- Lid over a small computer; it carries the fan that cools the processor below.
- Datum: middle of the case's front edge; x right, y back; heights from the ledge the lid rests on. All mm.
- Bay: 65.2 wide, from y 2.4 to 82.6. Beads on both side walls reach in to x ±32, their tips 1.95 above the ledge. The lid must snap in and out by hand.
- Fan: 30 x 30 x 7, bore 28, middle at (-1, 31), below the lid. A processor heat sink tops out 10.5 below the ledge.
- A pin header lies below at x -24 to -19, y 16 to 67; jumper wires come up from it.
- A flat cable, 11.5 wide, rises at x 22.5, y 57.5 and is already latched when the lid goes in.
- One needed.

The cable decides the outline: it is fixed at both ends, so a closed hole could not be threaded over it. A notch from x 15 to the right edge lets the lid slide in round it.

The plate is 64.8 x 79.8 x 1.5 mm, which leaves 0.2 mm all round in the bay. Its sides pass 0.4 mm under each bead, enough to hold and little enough to pull free.

The fan hangs in two clips, 8 mm wide and 1 mm thick, with ramps and 0.7 mm barbs; two ribs keep it from sliding. The clips end 9.1 mm below the ledge, above the processor's heat sink. A window over each clip opens the plate above its barb. A 28 mm hole matches the fan's bore, and a rimmed slot, 6 x 68 mm, opens just outside the header, so the jumper wires lean out to it. A shallow square relief surrounds the fan on top.

Sintered PA12 flexes without cracking. The plate is printed on end so that the layers run along the clips.

The model, in FreeCAD:

```python
"""Fan plate."""

import FreeCAD as App
import Part
from FreeCAD import Vector

SIDES = (-1, 1)
BARB = 0.7
CASE_W = 70
CASE_L = 99
CASE_R = 6
CASE_T = 1.8
PLATE_T = 1.5
BAY_L = 85
CLIP_W = 8
PLATE_NOTCH, FAN_RELIEF, HEADER_SLOT, HEADER_RIM = (15, (45, 61)), (37, 6, 0.4), ((-29.5, -23.5), (10, 78)), 1  # notch: from x, between y; relief: across, radius, depth
FAN_AT = (-1, 31)
FAN_S = 30
FAN_T = 7
FAN_BORE = 28


def span(half, middle=0):
    return middle - half, middle + half


def block(x, y, z):
    """A box between the given limits."""
    return Part.makeBox(abs(x[1] - x[0]), abs(y[1] - y[0]), abs(z[1] - z[0]), Vector(min(x), min(y), min(z)))


def rounded_rectangle(middle, width, length, radius, z=0):
    """A horizontal face with rounded corners."""
    arcs = []
    for sx, sy, angle in ((1, 1, 0), (-1, 1, 90), (-1, -1, 180), (1, -1, 270)):
        centre = Vector(middle[0] + sx * (width / 2 - radius), middle[1] + sy * (length / 2 - radius), z)
        arcs.append(Part.makeCircle(radius, centre, Vector(0, 0, 1), angle, angle + 90))
    edges = []
    for i, arc in enumerate(arcs):
        edges.append(Part.makeLine(arcs[i - 1].Vertexes[-1].Point, arc.Vertexes[0].Point))
        edges.append(arc)
    return Part.Face(Part.Wire(edges))


def case_outline(inset, long=CASE_L):
    return rounded_rectangle((0, long / 2), CASE_W - 2 * inset, long - 2 * inset, CASE_R - inset)


fan_x, fan_y = FAN_AT

plate = case_outline(CASE_T + 0.8, BAY_L).extrude(Vector(0, 0, PLATE_T))
plate = plate.cut(Part.makeCylinder(FAN_BORE / 2, PLATE_T + 2, Vector(fan_x, fan_y, -1)))
plate = plate.cut(block(span(FAN_S / 2 + 0.15, fan_x), span(CLIP_W / 2, fan_y), (0, PLATE_T)))  # a window over each clip

holders = []
for s in SIDES:  # the fan lies between two ribs
    holders.append(block(span(CLIP_W / 2, fan_x), (fan_y + s * (FAN_S / 2 + 0.15), fan_y + s * (FAN_S / 2 + 1.35)), (-3, 0)))
clip = [(0.15, 0), (0.15, -FAN_T - 0.1), (-BARB, -FAN_T - 0.1), (-BARB, -FAN_T - 0.5), (0.15, -FAN_T - 2.1), (1.15, -FAN_T - 2.1), (1.15, 0)]
for s in SIDES:  # and hangs in two clips with ramps
    points = [Vector(fan_x + s * (FAN_S / 2 + x), fan_y - CLIP_W / 2, z) for x, z in clip]
    profile = Part.Face(Part.makePolygon(points + points[:1]))
    holders.append(profile.extrude(Vector(0, CLIP_W, 0)))
plate = plate.multiFuse(holders).removeSplitter()

relief = rounded_rectangle(FAN_AT, FAN_RELIEF[0], FAN_RELIEF[0], FAN_RELIEF[1], PLATE_T)
plate = plate.cut(relief.extrude(Vector(0, 0, -FAN_RELIEF[2])))
plate = plate.fuse(block(*[(a - HEADER_RIM, b + HEADER_RIM) for a, b in HEADER_SLOT], (PLATE_T, PLATE_T + HEADER_RIM)))
plate = plate.cut(block(*HEADER_SLOT, (0, PLATE_T + HEADER_RIM)))
plate = plate.cut(block((PLATE_NOTCH[0], CASE_W / 2), PLATE_NOTCH[1], (0, PLATE_T)))  # open, so that the plate goes in round the latched cable

result = plate.removeSplitter()
Part.show(result)
```
